- Clamps a propeller onto its motor on a small racing quadcopter.
- The propeller's hub is 10 mm across. Above it stands 6 mm of the motor's stud, with an M5 x 0.8 left-hand thread.
- This rotor turns clockwise seen from above, at up to 25,500 rpm, and is driven with up to 0.05 N m. There is no brake.
- Pilots change propellers at the field with a common spanner.
- It spins in the open above the blades, and is often among the first things to touch the ground when the aircraft flips.
- 60,000 a year.

When the rotor speeds up clockwise, the propeller's drag turns the nut anticlockwise on its stud. With a left-hand thread that tightens it.

The nut is turned in 6061-T6, light on a part that spins at up to 25,500 rpm, then anodised. A hexagon 10 mm across flats and 2.4 mm high takes the spanner and covers the hub's face. Above it a smooth bullet rises to 12 mm, with a 3 mm tip radius that slides over the ground instead of digging in.

The hole is blind, so the tip stays closed. It is drilled 4.2 mm wide and 9.5 mm deep, and threaded for 8.3 mm: the stud's 6 mm ends well before the thread does, so the nut always clamps the hub and never bottoms. About 0.9 mm of wall is left beside the thread's end. A 0.3 mm lead-in helps to start it on the stud.

The model, in CadQuery:

```python
"""Bullet nut CW."""

import math
import cadquery as cq

LEAD_IN = 0.3
STUD_D = 5
NUT_AF, NUT_CORNER_D, NUT_HEX_H, NUT_H = 10, 10.8, 2.4, 12
NUT_DOME_D, NUT_TIP_R, NUT_FLANK_R = 9, 3, 22
NUT_DRILL, NUT_DRILL_DEPTH, NUT_THREAD = 4.2, 9.5, 8.3  # a bottoming tap leaves 7.1 of full thread for the stud's 6


def tan(degrees):
    return math.tan(math.radians(degrees))


def nut_dome():
    """Foot, flank and tip of the bullet as points (radius, z): the flank runs into the tip's sphere."""
    centre = NUT_H - NUT_TIP_R
    rise = 0.4 * NUT_TIP_R
    return (NUT_DOME_D / 2, NUT_HEX_H), (math.sqrt(NUT_TIP_R**2 - rise**2), centre + rise), (0, NUT_H)


foot, shoulder, tip = nut_dome()
nut = (
    cq.Workplane("XZ")
    .polyline([tip, (0, 0), (NUT_CORNER_D / 2, 0), (NUT_CORNER_D / 2, NUT_HEX_H), foot])
    .radiusArc(shoulder, -NUT_FLANK_R)
    .radiusArc(tip, -NUT_TIP_R)
    .close()
    .revolve(360, (0, 0, 0), (0, 1, 0))
)
hexagon = cq.Workplane("XY").polygon(6, NUT_AF / math.cos(math.radians(30))).extrude(NUT_H)
bore = (  # M5 on the motor's stud
    cq.Workplane("XZ")
    .polyline([
        (0, 0), (STUD_D / 2 + LEAD_IN, 0), (STUD_D / 2, LEAD_IN), (STUD_D / 2, NUT_THREAD), (NUT_DRILL / 2, NUT_THREAD), (NUT_DRILL / 2, NUT_DRILL_DEPTH),
        (0, NUT_DRILL_DEPTH + NUT_DRILL / 2 / tan(59)),
    ])
    .close()
    .revolve(360, (0, 0, 0), (0, 1, 0))
)

result = nut.intersect(hexagon).cut(bore)
```
